We need one washer that keeps wheels, idlers and gears on the ends of their shafts throughout the pipe cutter. There are ten in each machine, so 2000 a year.

Each shaft end has an M6 thread in its middle. The pieces to be kept have bores of 16 to 25 mm, with a chamfer of up to 0.5 mm at the mouth; the 25 mm one also has a keyway 8 mm wide. Most have a round recess, 33 mm across and 4 mm deep; the tightest is 32 mm across. The shafts end 0.5 mm short of the face that the washer clamps. Only the four idlers must turn on theirs: those 16 mm journals, with a 0.5 mm chamfer, stand 0.2 mm proud of the recess's floor, and the washer sits on the journal's end.

A pair of wedge lock washers, 10.8 mm outside, goes under the screw's head. The screw pulls with about 9 kN. Some washers run in oil, others in mud.

One size has to suit every shaft end, so the tightest recess and the largest bore decide it. The disc is 31 mm across, which enters the 32 mm recess with 0.5 mm all round, and 4 mm thick, which fills the wheels' recesses flush and stands 0.2 mm out of the idlers'.

Of the pieces that are clamped, the one with the 25 mm bore leaves the least face. Its chamfer opens it to 26 mm, and the washer's own 0.4 mm chamfer leaves a face of 30.2 mm. Less the keyway, that ring has about 168 mm², so 9 kN presses on it with about 54 MPa, which is light for C45. The end of an idler's journal, 15 mm across inside its chamfer, leaves about 141 mm² round the hole and takes about 64 MPa, which is light too.

Bending asks more of the disc. Over the 25 mm bore it rests on a ring of about 14 mm radius and is pressed at a radius of about 4.4 mm, so a section across its middle bears 9000 × (14 − 4.4) / π = 27 500 N mm. Without the boss, that section is 31 − 6.6 = 24.4 mm wide and 4 mm thick. Its plastic modulus is 24.4 × 4² / 4 = 98 mm³, which gives about 280 MPa. Normalised C45 yields at about 305 MPa, so the disc holds, with the boss in reserve, but the rim of the hole yields a little when the screw is first tightened.

A 13 mm boss stands 1.5 mm proud and gives the 10.8 mm lock washers a full seat. The hole is 6.6 mm. Everything is round about one axis, so the washer is turned from bar and parted off, then blackened.

The model, in FreeCAD:

```python
"""End washer."""

import FreeCAD as App
import Part
from FreeCAD import Vector

CLEAR = {5: 5.5, 6: 6.6, 8: 9, 12: 12.5}
RECESS = 4
WASHER_T = 5.5

outer, spigot, bore = 31 / 2, 13 / 2, CLEAR[6] / 2
edge = 0.4

# The half section, in the XZ plane. Square edges are chamfered.
points = [
    (bore, 0),
    (outer - edge, 0),
    (outer, edge),
    (outer, RECESS - edge),
    (outer - edge, RECESS),
    (spigot, RECESS),
    (spigot, WASHER_T - edge),
    (spigot - edge, WASHER_T),
    (bore, WASHER_T),
    (bore, 0),
]
half_section = Part.Face(Part.makePolygon([Vector(r, 0, z) for r, z in points]))

result = half_section.revolve(Vector(0, 0, 0), Vector(0, 0, 1), 360)
Part.show(result)
```
